- Clamps the inner rings of two ball bearings on a hub and so closes their preload of 500 N.
- Datum: the face that meets the upper inner ring, z = 0. That ring is 20 mm inside and 26.5 outside; the bearing's seal begins just beyond and must not be touched.
- Hub thread: M20 x 1, ending at z 3.5.
- Room, once the hub is in its plate: 27 mm across and 4.5 mm high, with a lip seal above.
- Tightened to 20 N m with threadlocker on the bench, before the hub goes into the plate; turns at 1,000 rpm in clean surroundings.
- 1,200 needed each year.

A spanner can be used because the nut is tightened outside the plate. That allows a plain hexagon, 24 mm across flats, turned from C45 hexagon bar. Its full corners would measure 27.7 mm and foul the 27 mm room, so they are turned down to 26 mm.

With its 0.3 mm chamfer the face bears up to 25.4 mm, inside the 26.5 mm inner ring and clear of the bearing's seal. Thread and face are cut in one holding, so that the nut presses squarely and does not bend the hub.

The nut is 4 mm high, so it engages 3.5 turns of the hub's thread and stays 0.5 mm below the lip seal. At 20 N m it clamps about 20,000 / (0.2 × 20) = 5,000 N, ten times the preload it has to close.

CAD program (CadQuery, mm):

```python
"""Lock nut. Clamps both inner rings against the hub's collar, and so closes the pair's preload. Origin in its bearing face."""

import math

import cadquery as cq

SINK = 0.3  # chamfer on the turned-down corners, at both faces
THREAD_D = 20
NUT_AF, NUT_D, NUT_H = 24, 26, 4

hexagon = cq.Workplane("XY").polygon(6, NUT_AF / math.cos(math.pi / 6)).extrude(NUT_H)

nut = (
    cq.Workplane("XY")
    .circle(NUT_D / 2)
    .extrude(NUT_H)
    .edges("%CIRCLE")
    .chamfer(SINK)
    .intersect(hexagon)
    .faces(">Z")
    .workplane(origin=(0, 0, NUT_H))
    .hole(THREAD_D)
)

result = nut
```
